- Inner frame in a toy robot's head. It joins three face panels and a circuit board into one unit that the two helmet halves then enclose from the sides.
- Datum: the centre line, the height of the board's screws, and the plane where the panels' bosses end. Depth runs backward. Positions are (sideways, height).
- Lower panel bosses (±19, -11.5); visor bosses (±22, 9). All screws are 2.3 x 6.
- Brow bosses point down and end at height 26, at ±13, depth 3.8.
- Board: front face at depth 6.8, 1.2 thick, holes at (±19, 0).
- Sight lines: 4 mm spacers at (±9.3, -9.4), lamps at (±11, 11), a receiver at (0, 20).
- Helmet: an opening in each side wall, depth 6.3 to 14.5, height 5.1 to 10.7. The wall's inside is about 30.4 from the centre, its outside 32.2.
- Indoor use, with knocks from play; 30,000 a year.

Everything in front ends on one plane, so a flat plate 1.4 mm thick does most of the work. It has 2.5 mm holes for the panel and visor screws, whose heads lie behind it, out of sight. Two tabs turn back at the top for the brow's screws.

Behind the plate, two 4.6 mm posts carry the board at depth 6.8. Their pilots run right through, so a 6 mm screw never reaches a floor.

The optical parts need openings: 4.4 mm holes with lead-ins for the spacers, 10 x 12 mm windows for the lamps and a 7 mm hole for the receiver.

A strap on each side ends in a block that sits in the helmet's opening. Since the halves close sideways, the blocks simply enter and are trapped. They need no screws and need not spring. Their front edges stand about 0.9 mm proud outside.

Moulded ABS gives plate, posts, tabs and straps in one piece.

The part in CadQuery (millimetres):

```python
"""Face frame. x runs sideways, y backward and z up; the brief's datum lies at x = 0, y = -24, z = 115."""

import cadquery as cq

LEAST_DRAFT = 0.6  # degrees
WALL = 1.4
LEAD_IN = 0.3  # chamfer at the mouth of a bore
PILOT = 1.9
CLEAR = 2.5
BOSS_D = 4.6
CHEEK_X = 32.2
LATCH = (-17.6, 120.2, -10.5, 125.6)
TUBES = [(-9.3, 105.6), (9.3, 105.6)]
SPACER_D = 4
FRAME_FRONT, FRAME_BACK, STRAP_X = -24, -22.6, 27.4  # face frame
VISOR_SCREWS, PANEL_SCREWS, BROW_SCREWS, FRAME_TOP = [(-22, 124), (22, 124)], [(-19, 103.5), (19, 103.5)], [(-13, -20.2), (13, -20.2)], 141
EYES, RECEIVER = [(-11, 126), (11, 126)], (0, 135)  # lamps and infrared receiver behind the visor
BOARD_Y = -16
BOARD_T = 1.2
BOARD_SCREWS = [(-19, 115), (19, 115)]


def front(y):
    """A workplane at y that faces forward; sketches in x and z."""
    return cq.Workplane("XZ", origin=(0, y, 0))


def back(y):
    """A workplane at y that faces backward; sketches in z and x."""
    return cq.Workplane("ZX", origin=(0, y, 0))


thickness = FRAME_BACK - FRAME_FRONT
board_seat = BOARD_Y - BOARD_T

half = [(12, 94.5), (22, 98.5), (STRAP_X - 0.6, 112), (STRAP_X, 119), (STRAP_X, 127), (22, 137.5), (16, FRAME_TOP)]
plate = (
    front(FRAME_FRONT)
    .polyline(half + [(-x, z) for x, z in half[::-1]])
    .close()
    .extrude(-thickness)
    .edges("|Y")
    .filter(lambda e: abs(e.Center().x) < STRAP_X - 0.1 and e.Center().z < FRAME_TOP - 1)
    .fillet(4)
    .edges("|Y and >Z")
    .fillet(2)
)

y0, z0, y1, z1 = LATCH
strap = (
    cq.Workplane("XY", origin=(0, 0, z0 - 1))
    .polyline([
        (STRAP_X - 2, FRAME_FRONT), (STRAP_X, FRAME_FRONT), (29.4, y0 - 1.6), (29.5, y0),
        (CHEEK_X + 0.9, y0), (CHEEK_X + 0.9, y0 + 2.6), (CHEEK_X - 0.1, y0 + 2.7),
        (CHEEK_X - 0.2, y1), (30, y1), (28.2, y0), (STRAP_X - 2, FRAME_BACK),
    ])
    .close()
    .extrude(z1 - z0 + 2)
    .edges("|Z and >X")
    .fillet(0.5)
)
ear = strap.intersect(
    back(FRAME_FRONT)
    .center((z0 + z1) / 2, 30)
    .rect(z1 - z0 + 0.14, 20)
    .extrude(y1 + 1 - FRAME_FRONT, taper=LEAST_DRAFT)
)

bosses = (
    back(FRAME_BACK)
    .pushPoints([(z, x) for x, z in BOARD_SCREWS])
    .circle(BOSS_D / 2)
    .extrude(board_seat - FRAME_BACK, taper=LEAST_DRAFT)
)
brow_pads = (
    back(FRAME_BACK)
    .pushPoints([(FRAME_TOP - WALL / 2, x) for x, y in BROW_SCREWS])
    .rect(WALL, 5)
    .extrude(BROW_SCREWS[0][1] + 2.5 - FRAME_BACK, taper=LEAST_DRAFT)
)
frame = plate.union(ear).union(ear.mirror("YZ")).union(bosses).union(brow_pads)

brow_holes = (
    cq.Workplane("XY", origin=(0, 0, FRAME_TOP))
    .pushPoints(BROW_SCREWS)
    .circle(CLEAR / 2)
    .extrude(-WALL)
)
pilots = (
    front(board_seat)
    .pushPoints(BOARD_SCREWS)
    .circle(PILOT / 2)
    .extrude(board_seat - FRAME_FRONT, taper=LEAST_DRAFT)
)
screw_holes = front(FRAME_FRONT).pushPoints(PANEL_SCREWS + VISOR_SCREWS).circle(CLEAR / 2).extrude(-thickness)
frame = frame.cut(brow_holes).cut(pilots).cut(screw_holes)

tube_d = SPACER_D + 0.4
frame = (
    frame.copyWorkplane(back(FRAME_BACK))
    .pushPoints([(z, x) for x, z in TUBES])
    .cskHole(tube_d, tube_d + 2 * LEAD_IN, 90)
)

receiver = front(FRAME_FRONT).center(*RECEIVER).circle(7 / 2).extrude(-thickness)
eyes = front(FRAME_FRONT).pushPoints(EYES).rect(10, 12).extrude(-thickness).edges("|Y").fillet(4)

result = frame.cut(receiver).cut(eyes)
```
